- Job: the underside wall of an L-shaped welded box boom.
- Datum: the boom's pivot, with a sleeve of 100 mm outside diameter.
- Side plates: 150 mm apart inside. They stand proud of this wall, so lines can lie in the hollow.
- Course: from just outside the sleeve the wall climbs at 62° to the horizontal, turns through 81.3°, and falls at 19° toward a nose plate that starts 985 mm out and 470 mm up.
- Lines on the hollow side: two 13 mm hoses that may not bend tighter than R50, and three 5 mm cables, with their middles 11 mm off the wall. Three clamps hold them, each with two M6 screws 78 mm apart.
- Load: up to 35 kN of compression along the wall.
- 6 a year.

One strip can make the whole underside, which saves a cross seam in the corner where the boom bends most. It is S355, 150 mm wide to fit between the side plates, cut flat by laser and then rolled, with straight legs of 620 and 600 mm.

The inside radius is 113 mm. Hoses lying 11 mm off the wall then bend at 102 mm, twice what they need, and at 14 times the thickness the plate rolls cold without trouble.

In the straight legs strength doesn't set the 8 mm: 35 kN over 150 × 8 mm is 29 MPa. In the bend it does. There the compression pushes the middle of the wall into the box, and only about 0.78 × √(117 × 8) = 24 mm beside each side plate carries it: 35 kN over 48 × 8 mm is 91 MPa along the wall, with some 1.7 times as much, 155 MPa, in bending across it. Together they come to 215 MPa, against a yield of 355; a 6 mm wall would come to 335. The clamps ask for 8 mm too, since an M6 thread straight through 8 mm holds without a nut inside the closed box. The six threads sit in pairs, two pairs on the leg toward the pivot and one on the arm.

CAD program (build123d, mm):

```python
"""Boom belly.

The origin is the centre of the bend, 392 mm out from the boom's pivot and 547 up, on the inside of the far side plate.
Seen with the nose at the left, x points right and 28 degrees up, and z points to the viewer.
"""

from math import cos, radians, sin
from build123d import *

BOOM_W, BOOM_SIDE, BOOM_WEB = 85, 10, 8
BOOM_INNER = BOOM_W - BOOM_SIDE
BELLY_BEND = 81.3
BELLY_RADIUS = 113
BELLY_LEGS = (620, 600)
BELLY_SCREWS = (-46, 32)
BELLY_CLAMPS = [(0, -480), (0, -120), (BELLY_BEND, 200)]


def polar(origin, radius, angle):
    return origin[0] + radius * cos(radians(angle)), origin[1] + radius * sin(radians(angle))


def arc_band(radius, thick, angle, first=0, second=0):
    """A strip bent about the origin from the x axis through angle, with a straight leg before and after."""
    def edge(r):
        end = polar((0, 0), r, angle)
        return (r, -first), (r, 0), polar((0, 0), r, angle / 2), end, polar(end, second, angle + 90)

    with BuildSketch() as face:
        with BuildLine():
            inner, outer = edge(radius), edge(radius + thick)
            for points in (inner, outer):
                ThreePointArc(*points[1:4])
                if first:
                    Line(*points[:2])
                if second:
                    Line(*points[3:])
            Line(inner[0], outer[0])
            Line(inner[4], outer[4])
        make_face()
    return face.sketch


FROM_X = Rot(0, -90, 0)


def belly_clamps():
    """On the hollow side of the belly, with x toward the nose."""
    return [Rot(0, 0, angle) * Pos(BELLY_RADIUS, along, BOOM_INNER) * FROM_X * Rot(0, 0, 90) for angle, along in BELLY_CLAMPS]


with BuildPart() as belly:
    extrude(arc_band(BELLY_RADIUS, BOOM_WEB, BELLY_BEND, *BELLY_LEGS), 2 * BOOM_INNER)
    with Locations([clamp * Pos(0, y) for clamp in belly_clamps() for y in BELLY_SCREWS]):
        Hole(6 / 2, BOOM_WEB + 1)

result = belly.part
```
